A captive nut is needed to pull a 1/4 inch gas line's face seal together, 1,000 a year. It must turn and slide freely on a neck of up to 8.93 mm diameter, in the 19.1 mm between a flat flange back and the underside of a 12.65 mm collar with a 0.25 mm root radius; measured from the flange, its far end bears on that collar at 19.1 mm when tight. The line's silver-plated female nut, 9/16-18 UNF, comes over the collar onto a class 2A thread and is turned up to 1/4 turn past finger tight while a 5/8 inch spanner holds this piece. It sits in air and is baked to 450 °C.

A 5/8 inch spanner size means 5/8 inch hexagon bar: the flats stay as drawn and everything else is turned. The material is 316, left bare because the mating nut carries the silver against galling.

Length is 17.7 mm, which leaves 1.4 mm of free slide. The 9.1 mm bore gives at least 0.17 mm of play on the neck, and its 0.2 mm chamfers clear the collar's root radius when the nut is centred.

The far end presses on the collar over a ring from 9.5 to 12 mm, about 42 mm². The thread sits at that end, so the clamping force takes the short way into the collar. It has 5.3 mm at full diameter, 3.8 turns, between chamfers that run down to 12 mm, below the thread's root. A 12 mm neck between hexagon and thread lets the threading tool run out. The hexagon is about 6 mm high at its flats.

The model, in FreeCAD:

```python
"""Male nut."""

import FreeCAD as App
import Part
from FreeCAD import Vector
from math import cos, pi, radians, sin, tan

NUT_L = 17.7
NUT_BORE = 9.1
NUT_CHAMFER = 0.2  # clears the root of the collar
HEX_AF = 15.875
HEX_CORNERS = 18.1
HEX_H = 6.7  # at the root of its sloping top
HEX_SLOPE = 15
RELIEF_D = 12.0  # the neck under the thread
RELIEF_R = 0.4
THREAD_D = 14.2  # class 2A: major 14.03 to 14.25, pitch diameter 13.22 to 13.33; drawn plain
THREAD_Z = 10.2  # where the thread runs out
THREAD_CHAMFER = (THREAD_D - RELIEF_D) / 2


def points(*section):
    """The points of a section given as (radius, z), in the plane through the middle of a flat."""
    return [Vector(0, r, z) for r, z in section]


slope = tan(radians(HEX_SLOPE))

# the fillet at the relief's root, from the sloping top to the neck
half = radians(90 - HEX_SLOPE) / 2
setback = RELIEF_R * tan(half)
fillet_start = (RELIEF_D / 2 + setback * cos(radians(HEX_SLOPE)), HEX_H - setback * sin(radians(HEX_SLOPE)))
fillet_mid = (RELIEF_D / 2 + RELIEF_R * (1 - cos(half)), HEX_H + setback - RELIEF_R * sin(half))
fillet_end = (RELIEF_D / 2, HEX_H + setback)

bore_start = (NUT_BORE / 2, NUT_CHAMFER)
hexagon = Part.makePolygon(points(
    bore_start, (NUT_BORE / 2 + NUT_CHAMFER, 0), (HEX_AF / 2, 0),
    (HEX_CORNERS / 2, (HEX_CORNERS - HEX_AF) / 2 * slope),
    (HEX_CORNERS / 2, HEX_H - (HEX_CORNERS - RELIEF_D) / 2 * slope), fillet_start))
relief_root = Part.Arc(*points(fillet_start, fillet_mid, fillet_end)).toShape()
thread = Part.makePolygon(points(
    fillet_end, (RELIEF_D / 2, THREAD_Z),
    (THREAD_D / 2, THREAD_Z + THREAD_CHAMFER), (THREAD_D / 2, NUT_L - THREAD_CHAMFER),
    (RELIEF_D / 2, NUT_L), (NUT_BORE / 2 + NUT_CHAMFER, NUT_L),
    (NUT_BORE / 2, NUT_L - NUT_CHAMFER), bore_start))
section = Part.Face(Part.Wire(hexagon.Edges + [relief_root] + thread.Edges))
nut = section.revolve(Vector(0, 0, 0), Vector(0, 0, 1), 360)

corner_r = HEX_AF / 2 / cos(pi / 6)
corners = [Vector(corner_r * cos(i * pi / 3), corner_r * sin(i * pi / 3), 0) for i in range(6)]
prism = Part.Face(Part.makePolygon(corners + corners[:1])).extrude(Vector(0, 0, NUT_L))

result = nut.common(prism)
Part.show(result)
```
